Top half of a 50 g quadcopter's hollow frame. Datum: floor below the rotor centre, z up, nose −y, mm.
- Lower shell: joint z 14.8; front bar 10.3 wide at y −40.1, waist 30.6, rear arms swept 24°, tail to y 40.2. Its 1.4 screws rise at (±27.9,−40.1), (±9.5,−40.1), (±6,35.8), (±26.2,34), the belly cover's at (±11.6,−20), (±11.6,16), from z 13.1 to 17.2.
- Motors: Ø7 at (±40.1,±40.1), tops z 25.8; propellers from z 27.4.
- Guards: on z 18.7, screw 6.2 outboard of each motor.
- Battery: 20×53×6 on z 18.7, ending y 35.5; foam ahead, pressed to 2.2; a foam pad under the canopy's roof holds it down with 4 N.
- Canopy: 23.2 wide, slides forward; pegs 1 high reach x ±13.4 at y −15 (1.8 long) and 12.5 (3.2 long).
- Camera barrel Ø16.9×13.5 at (0,−38.8,14.8), tabs 3×3 to x ±8, y −35.8; light strips 20×4 (lamps ±7.9) at (±24.8,−42.5); power socket 6.6×3.7×18 ending y 39.1 (plug 5.1×2.6).
- 1 m falls; 100,000 yearly.

This shell has to hold four motors upright, seat the battery and catch the canopy, all in one piece. Injection-moulded ABS with 1 mm walls does that at 100,000 a year.

Each motor gets a tower of three posts, 3.2 mm wide, with windows between them for air. The tower's roof lies 0.2 mm above the can, so the shells close on each other first. It ends at z 26.9, 0.5 mm under the propeller.

Twelve bosses reach down to z 13.1. Their 1.1 mm pilot holes give the screws 4.1 mm of depth.

On the deck, a 5 mm wall with three gussets backs the foam ahead of the battery. A 1.2 mm upright catch stands behind it, low enough to lift the battery over.

Hooks open to the rear take the canopy's front pegs, and closed eyes take the rear ones. Their openings run down through the deck with 3° of draft, so the mould needs no slides for them.

CAD program (build123d, mm):

```python
"""Upper shell."""

import functools
from math import cos, radians, sin, sqrt, tan
from build123d import *

DIAGONAL = 113.5
REACH = DIAGONAL / 2 / sqrt(2)  # from the middle to each motor, in x and in y
SWEEP = 24  # of the rear arms
STATIONS = [Location((REACH, -REACH, 0), 0), Location((-REACH, -REACH, 0), 180),  # +x of a station points out along its arm
            Location((-REACH, REACH, 0), 180 - SWEEP), Location((REACH, REACH, 0), SWEEP)]
BELLY, SEAM, DECK = 11, 14.8, 18.7  # heights of the underside, the joint and the top
WALL = 1
RIB = 1
DRAFT = 1.5
SHUT_OFF = 3  # draft where one half of a mould shuts on the other
PLAY = 0.1  # on each side, between mouldings
ARM_W, WAIST_W = 10.3, 30.6
FRONT_BLEND, REAR_BLEND = 9.5, 8.5
BELLY_CHAMFER, DECK_CHAMFER = 1.5, 2
BAR_FRONT = -REACH - ARM_W / 2
REAR_Y, TAIL_Y = 35.3, 40.2
TAIL_ROOT_W, TAIL_W, TAIL_RISE = 21.2, 12.2, 1.1
DRUM_D, LOBE_AT, LOBE_R, LOBE_FLANK, LOBE_BLEND = 13.6, 6.2, 2.2, 42, 3
VENT_PITCH = 2.8
DECK_VENT_X, DECK_VENT_Y, DECK_VENT_L, DECK_VENT_W = 4.5, -26.6, 6.5, 1.6  # under the canopy's nose
LIGHT_SLOT_X, LIGHT_SLOT_L, LIGHT_SLOT_W = (17, 32), 4.2, 1.7
LIP_Y, LIP_L, LIP_H = (-7, 3), 1.2, 0.8  # locating lips at the waist
CLEAR_D = 1.6
PILOT_D = 1.1
PIN_TAPER = 0.025  # a core pin's draft, on the radius at each end
BOSS_D = 2.9
BOSS_JOINT = 13.1
PILOT_TOP = DECK - 0.6
FRONT_SCREW_IN, REAR_SCREW_IN = 12.2, 15.2  # along the arm from the motor
NOSE_SCREW_X, TAIL_SCREW = 9.5, (6, 35.8)
REAR_SCREW = (REACH - REAR_SCREW_IN * cos(radians(SWEEP)), REACH - REAR_SCREW_IN * sin(radians(SWEEP)))
SHELL_SCREWS = [(side * x, y) for side in (1, -1) for x, y in ((REACH - FRONT_SCREW_IN, -REACH), (NOSE_SCREW_X, -REACH), TAIL_SCREW, REAR_SCREW)]
MOTOR_D = 7
MOTOR_L = 20
MOTOR_FOOT = 5.8  # its brush cap stands on the socket's floor
MOTOR_Z = MOTOR_FOOT + MOTOR_L
END_PLAY = 0.2  # over the motor, so that the shells close on each other
TOWER_D = 8.6
TOWER_ROOT_D = 9.5
TOWER_Z, TOWER_POST = 26.9, 3.2
TOWER_HOLE, SEAT_D, SEAT_MOUTH_D = 3.4, 7.1, 7.3  # the tower slips over the can
POD_Y, POD_D, POD_W, POD_BAND, POD_SIDE_D = -38.8, 16.9, 13.5, 8.2, 13
TAB_Y = 3
TAB_L = 3
TAB_H = 1.5
TAB_OUT = 8
COVER_Y = -2
COVER_SCREW_X = 11.6
COVER_SCREW_Y = 18
COVER_SCREWS = [(i * COVER_SCREW_X, COVER_Y + j * COVER_SCREW_Y) for i in (1, -1) for j in (1, -1)]
CANOPY_W = 23.2
PEG_H = 1
EYE_T = 0.9
EYE_H = 2.5
PEG_Y = -15
PEG_L = 1.8
HOOK_LEG = 2.4
BARB_Y = 12.5
BARB_L = 3.2
EYE_LEG = 1.3
CELL_L = 53
CELL_END = 35.5  # at the tail, within a fingertip's reach
STOP_W, STOP_H, STOP_RUN = 13, 5, 2.7  # the wall ahead of the battery, and its gussets
CATCH_H, CATCH_RUN = 1.2, 3  # the upright catch behind it, and its ramps
NOSE_PAD_FITTED = 2.2
STOP_Y = CELL_END - CELL_L - NOSE_PAD_FITTED
PLUG_W = 5.1
PLUG_H = 2.6
INLET_W = 6.6
INLET_H = 3.7
INLET_L = 18
INLET_END = TAIL_Y - WALL - PLAY
CRADLE_Y = (23.8, 31.8)
BOARD_T = 0.8
STRIP_L = 20
STRIP_H = 4
STRIP_X = 24.8
STRIP_Y = -42.5
LOW = (Align.CENTER, Align.CENTER, Align.MIN)
HIGH = (Align.CENTER, Align.CENTER, Align.MAX)


def lean(height, draft=DRAFT):
    """What the draft takes off over a height."""
    return abs(height) * tan(radians(draft))


def both_sides(points):
    points = list(points)
    return [(side * x, *rest) for side in (1, -1) for x, *rest in points]


def level(z):
    return Plane.XY.offset(z)


def skin_z(side, inset=0):
    """Height of the outer face of the upper (1) or lower (-1) shell, or of a face that lies inset inside it."""
    return (DECK if side > 0 else BELLY) - side * inset


def frame_plan(z, inset):
    """The front bar, the waist and the swept rear arms."""
    arm, waist, rear = ARM_W / 2 - inset, WAIST_W / 2 - inset, REAR_Y - inset
    across = Vector(sin(radians(SWEEP)), -cos(radians(SWEEP))) * arm
    ahead, behind = Vector(REACH, REACH) + across, Vector(REACH, REACH) - across
    armpit = ahead.Y - (ahead.X - waist) * tan(radians(SWEEP))
    half = [(REACH, -REACH - arm), (REACH, -REACH + arm), (waist, -REACH + arm), (waist, armpit), (ahead.X, ahead.Y),
            (behind.X, behind.Y), (behind.X - (behind.Y - rear) / tan(radians(SWEEP)), rear)]
    with BuildSketch(level(z)) as plan:
        Polygon(*half, *[(-x, y) for x, y in reversed(half)], align=None)
        for y, radius in ((-REACH + arm, FRONT_BLEND), (armpit, REAR_BLEND)):
            fillet([v for v in plan.vertices() if abs(abs(v.X) - waist) + abs(v.Y - y) < 0.01], radius + inset)
    return plan.sketch


def tail_plan(z, inset):
    flare = (TAIL_ROOT_W - TAIL_W) / 2 / (TAIL_Y - REAR_Y)
    half = [(TAIL_W / 2 + (TAIL_Y - y) * flare - inset * sqrt(1 + flare ** 2), y) for y in (REAR_Y - 4, TAIL_Y - inset)]
    with BuildSketch(level(z)) as plan:
        Polygon(*half, *[(-x, y) for x, y in reversed(half)], align=None)
    return plan.sketch


def drum_plan(z, inset):
    """The round end of an arm, with its screw lobe."""
    apex = LOBE_AT + (LOBE_R - inset) / sin(radians(LOBE_FLANK))
    root = DRUM_D / 4
    with BuildSketch(level(z)) as plan:
        Polygon((root, -(apex - root) * tan(radians(LOBE_FLANK))), (apex, 0), (root, (apex - root) * tan(radians(LOBE_FLANK))), align=None)
        fillet(plan.vertices().sort_by(Axis.X)[-1], LOBE_R - inset)
        Rectangle(2 * DRUM_D, DRUM_D / 2 + 1, mode=Mode.INTERSECT)
        Circle(DRUM_D / 2 - inset)
        fillet([v for v in plan.vertices() if v.X > 0 and abs(v.center().length - DRUM_D / 2 + inset) < 0.01], LOBE_BLEND + inset)
    return plan.sketch


@functools.cache
def hull(side, inset=0):
    """The solid body of one shell, or, with an inset, the room inside it."""
    face = skin_z(side, inset)
    bevel = DECK_CHAMFER if side > 0 else BELLY_CHAMFER
    crease = REAR_Y - bevel - lean(skin_z(side) - SEAM)
    bevel -= inset * (2 - sqrt(2))
    with BuildPart() as tail:
        loft([tail_plan(SEAM, inset), tail_plan(face, inset + lean(face - SEAM))], ruled=True)
        with BuildSketch(Plane.YZ):
            Polygon((crease, face), (TAIL_Y, face - side * TAIL_RISE), (TAIL_Y, face + side), (crease, face + side), align=None)
        extrude(amount=TAIL_ROOT_W, both=True, mode=Mode.SUBTRACT)
    with BuildPart() as drum:
        if inset:
            with Locations((0, 0, (SEAM + face) / 2)):
                Cone(*(DRUM_D / 2 - inset, DRUM_D / 2 - inset - lean(face - SEAM))[::side], abs(face - SEAM))
            with Locations((LOBE_AT, 0, (SEAM + face) / 2)):
                Cone(*(LOBE_R - PLAY, LOBE_R)[::side], abs(face - SEAM) + 1, mode=Mode.SUBTRACT)
        else:
            loft([drum_plan(SEAM, 0), drum_plan(face, lean(face - SEAM))], ruled=True)
    with BuildPart() as body:
        loft([frame_plan(SEAM, inset), frame_plan(face - side * bevel, inset + lean(face - SEAM) / 2),
              frame_plan(face, inset + lean(face - SEAM) + bevel)], ruled=True)
        add(tail.part)
        with Locations(*STATIONS):
            add(drum.part)
    return body.part


def pod_profile(grow):
    """Half the section of the camera pod's barrel, about the x axis."""
    band, flank, top, edge = POD_BAND / 2 + grow / 3, POD_W / 2 + grow, POD_D / 2 + grow, POD_SIDE_D / 2 + grow / 2
    with BuildSketch() as profile:
        with BuildLine():
            Polyline((0, top), (0, 0), (flank, 0), (flank - lean(edge), edge))
            RadiusArc((flank - lean(edge), edge), (band, top), -POD_D / 2)
            Line((band, top), (0, top))
        make_face()
        mirror(about=Plane.YZ)
    return profile.sketch


@functools.cache
def seam_openings():
    """What both shells give up at their seam: the pod's nest, the light slots and the plug's mouth."""
    with BuildPart() as nest:
        revolve(pod_profile(PLAY), Axis.X)
        with Locations((0, TAB_Y)):
            Box(2 * (TAB_OUT + PLAY), TAB_L + 2 * PLAY, 2 * TAB_H + PLAY)
        with Locations((0, -2 * PLAY)):
            Box(POD_W + 3 * PLAY, POD_D / 2, POD_D + 1, align=(Align.CENTER, Align.MAX, Align.CENTER))
    with BuildPart() as openings:
        with Locations((0, POD_Y, SEAM)):
            add(nest.part)
        with BuildSketch(Plane.XZ.offset(-BAR_FRONT)):
            with Locations(*both_sides((x, SEAM) for x in LIGHT_SLOT_X)):
                SlotOverall(LIGHT_SLOT_L, LIGHT_SLOT_W)
        extrude(amount=WALL + 2 * PLAY, both=True)
        with Locations((0, TAIL_Y, SEAM)):
            Box(PLUG_W + 3 * PLAY, 3 * WALL, PLUG_H + 3 * PLAY)
    return openings.part


@functools.cache
def inner_ribs(side):
    """Ribs that both shells carry: the nose walls, the light strips' slots and the power socket's cradle."""
    root = skin_z(side, WALL / 2)
    stand = LOW if side < 0 else HIGH
    with BuildPart() as ribs:
        with Locations(*both_sides([(POD_W / 2 + 1.5 * PLAY + WALL / 2, POD_Y - 0.5, root)])):
            Box(WALL, POD_SIDE_D, abs(SEAM - root), align=stand)
        with Locations(*both_sides((STRIP_X + end * STRIP_L / 2, STRIP_Y - BOARD_T, root) for end in (1, -1))):
            Box(2 * WALL, 3.4, abs(SEAM - root) - LIGHT_SLOT_W / 2 - 3 * PLAY, align=stand)
        with Locations(*both_sides([(STRIP_X, STRIP_Y - BOARD_T / 2, SEAM)])):
            Box(STRIP_L + 3 * PLAY, BOARD_T + 2 * PLAY, STRIP_H + 3 * PLAY, mode=Mode.SUBTRACT)
        with Locations(*[(0, y, root) for y in (*CRADLE_Y, INLET_END - INLET_L - RIB / 2 - PLAY)]):
            Box(INLET_W + 2 * WALL, RIB, abs(SEAM - root) - WALL, align=stand)
        with Locations((0, INLET_END - INLET_L / 2, SEAM)):
            Box(INLET_W + 2 * PLAY, INLET_L + 2 * PLAY, INLET_H + PLAY, mode=Mode.SUBTRACT)
        add(hull(side, WALL / 2), mode=Mode.INTERSECT)
    return ribs.part


def gap_plan(z, post, angles):
    """The sectors between posts that stand 120 degrees apart."""
    apex = post / 2 / sin(radians(60))
    with BuildSketch(level(z)) as plan:
        with Locations(*[Rot(0, 0, angle) for angle in angles]):
            Polygon((apex, 0), *[(apex + MOTOR_D * cos(radians(a)), MOTOR_D * sin(radians(a))) for a in (-60, 0, 60)], align=None)
    return plan.sketch


@functools.cache
def tower_room():
    """The motor's seat and the three windows of a tower, which open through the deck."""
    foot, head = DECK - WALL - PLAY, MOTOR_Z + END_PLAY
    taper = (TOWER_ROOT_D - TOWER_D) / 2 / (TOWER_Z - DECK)
    with BuildPart() as room:
        for angle in (60, 180, 300):
            loft([gap_plan(foot, TOWER_POST - lean(head - foot), [angle]), gap_plan(head, TOWER_POST, [angle])], ruled=True)
        with Locations((0, 0, foot)):
            Cone(TOWER_ROOT_D / 2 + taper * (DECK - foot), TOWER_D / 2, TOWER_Z - foot, align=LOW, mode=Mode.INTERSECT)
        with BuildSketch(Plane.XZ):
            Polygon((0, foot), (SEAT_MOUTH_D / 2 + 0.5, foot), (SEAT_MOUTH_D / 2, foot + 0.5), (SEAT_D / 2, head), (0, head), align=None)
        revolve(axis=Axis.Z)
    return room.part


EYE_X = CANOPY_W / 2 + PLAY + EYE_T / 2
CATCHES = [(PEG_Y, PEG_L + 4 * PLAY, HOOK_LEG, 0), (BARB_Y, BARB_L + 4 * PLAY, EYE_LEG, EYE_LEG)]  # place, window, front and rear leg of the hooks and the eyes


@functools.cache
def eye_openings():
    """The hooks and eyes for the canopy open downward through the deck."""
    with BuildPart() as openings:
        for y, window, *_ in CATCHES:
            with BuildSketch(level(DECK + PEG_H + 1.5 * PLAY)), Locations(*both_sides([(EYE_X, y)])):
                Rectangle(EYE_T, window)
            extrude(amount=-PEG_H - 2 * WALL, taper=-SHUT_OFF)
    return openings.part


def battery_wall(face, way, root, height, run):
    """A wall across the deck with an upright face toward the battery, a rounded top and three gussets at its back."""
    top, back = DECK + height, face + way * WALL
    with BuildPart() as wall:
        with BuildSketch(Plane.YZ) as section:
            Polygon(*[(face, root), (back + way * lean(top - root), root), (back, top), (face + way * lean(top - root), top)][::way], align=None)
            fillet(section.vertices().group_by(Axis.Y)[-1], 0.3)
        extrude(amount=STOP_W / 2, both=True)
        for x in (-STOP_W / 2 + 1.5 * RIB, 0, STOP_W / 2 - 1.5 * RIB):
            with BuildSketch(Plane.YZ.offset(x)):
                Polygon(*[(back - way * 0.3, root), (back + way * run, root), (back - way * 0.3, top)][::way], align=None)
            extrude(amount=RIB / 2, both=True)
    return wall.part


ceiling = DECK - WALL
with BuildPart() as shell:
    add(hull(1))
    add(hull(1, WALL), mode=Mode.SUBTRACT)
    add(inner_ribs(1))
    add(battery_wall(STOP_Y, -1, DECK, STOP_H, STOP_RUN))
    add(battery_wall(CELL_END, 1, DECK - TAIL_RISE, CATCH_H, CATCH_RUN))  # the battery's end is lifted over this catch, against the pad
    for x, y in SHELL_SCREWS + COVER_SCREWS:
        sunk = TAIL_RISE / 3 if y > REAR_Y else 0
        height = DECK - WALL / 2 - sunk - BOSS_JOINT
        with Locations((x, y, BOSS_JOINT)):
            Cone(BOSS_D / 2, BOSS_D / 2 + lean(height), height, align=LOW)
            Cone(PILOT_D / 2 + PIN_TAPER, PILOT_D / 2 - PIN_TAPER, PILOT_TOP - sunk - BOSS_JOINT, align=LOW, mode=Mode.SUBTRACT)
            Cone(PILOT_D / 2 + 0.2, PILOT_D / 2, 0.3, align=LOW, mode=Mode.SUBTRACT)
    inside = WAIST_W / 2 - WALL
    for side in (1, -1):
        for y in LIP_Y:
            with BuildSketch(Plane.XZ.offset(-y)):
                Polygon(*[(side * x, z) for x, z in (
                    (inside - RIB, SEAM - LIP_H), (inside - 0.3, SEAM - LIP_H), (inside - PLAY, SEAM - LIP_H / 2), (inside - PLAY, SEAM),
                    (inside + WALL / 2, SEAM), (inside + WALL / 2, DECK - DECK_CHAMFER), (inside - RIB - PLAY, ceiling))], align=None)
            extrude(amount=LIP_L / 2, both=True)
    with Locations(*STATIONS):
        with Locations((0, 0, DECK)):
            Cone(TOWER_ROOT_D / 2, TOWER_D / 2, TOWER_Z - DECK, align=LOW)
        add(tower_room(), mode=Mode.SUBTRACT)
        with Locations((0, 0, TOWER_Z)):
            Cylinder(TOWER_HOLE / 2, WALL, align=HIGH, mode=Mode.SUBTRACT)
        with Locations((LOBE_AT, 0, DECK)):
            Cone(CLEAR_D / 2 + 2 * PIN_TAPER, CLEAR_D / 2, DECK - SEAM, align=HIGH, mode=Mode.SUBTRACT)
    add(seam_openings(), mode=Mode.SUBTRACT)
    for y, window, front_leg, rear_leg in CATCHES:
        with Locations(*both_sides([(EYE_X, y + (rear_leg - front_leg) / 2, DECK)])):
            Box(EYE_T, front_leg + window + rear_leg, EYE_H, align=LOW)
    add(eye_openings(), mode=Mode.SUBTRACT)
    with BuildSketch(level(DECK)):
        with Locations((0, DECK_VENT_Y)), GridLocations(2 * DECK_VENT_X, VENT_PITCH, 2, 2):
            SlotOverall(DECK_VENT_L, DECK_VENT_W)
    extrude(amount=-WALL, mode=Mode.SUBTRACT)

result = shell.part
```
